- One face of a hollow, four-sided spike on a combat robot's side armour. The spike meets walls and opponents before the flat armour does.
- Four identical faces make a spike and there are four spikes, so 16 a year.
- Base: flat 2 mm steel armour, with a 4 mm hole under the middle of each spike that vents it during welding; the spike may cover up to 90 by 90 mm of it.
- Top: closed by a 14 mm square steel cap, its underside 57 mm above the armour.
- Neighbouring faces meet along the four slanting corners and must be joined there from outside.
- Load: side collisions, and the 98 kg robot landing on its side on two spikes.
- Keep it light: the robot is near its weight limit.

Sixteen equal faces should be one simple flat blank. I cut a trapezium from 2 mm S355 by laser: 76 mm at the base, 14 mm at the top to match the cap, and 65 mm along the slant. The slant follows from 57 mm of height and 31 mm of run, √(57² + 31²).

The 76 mm base stays inside the permitted square and stands each face at 61° to the armour, steep enough to carry a blow mainly along the sheet. At the cap, four edges of 14 by 2 mm give 112 mm². At 355 MPa and that slope they yield at about 35 kN, some 70 times the 0.48 kN that each of two spikes bears at rest. A landing is harder: after a fall of 0.5 m each spike has 240 J to take, and with a load that climbs evenly from nothing to 35 kN that needs 14 mm of give in armour and floor. With less give the tip yields.

The sizes are those of the inner surface. Adjacent faces touch at their inner edges and leave an open groove outside, which the weld fills without any bevelling. A folded pyramid would save welds but need three bends close together.

The part in FreeCAD (millimetres):

```python
"""Spike facet, lying flat: y runs up the slant from the base edge, z outward from the inner surface."""

import math
import FreeCAD as App
import Part
from FreeCAD import Vector

THIN = 2
ARMOUR = THIN  # the face's thickness, the same as the side armour's
SPIKE_BASE = 76
SPIKE_TIP = 14
SPIKE_H = 57
SPIKE_RUN = (SPIKE_BASE - SPIKE_TIP) / 2  # how far a face leans inward from base to cap


def outline(*points):
    """A closed polygon."""
    corners = [Vector(x, y, 0) for x, y in points]
    return Part.Face(Part.makePolygon(corners + corners[:1]))


slant = math.hypot(SPIKE_RUN, SPIKE_H)
profile = outline((-SPIKE_BASE / 2, 0), (SPIKE_BASE / 2, 0), (SPIKE_TIP / 2, slant), (-SPIKE_TIP / 2, slant))
facet = profile.extrude(Vector(0, 0, ARMOUR))

result = facet
Part.show(result)
```
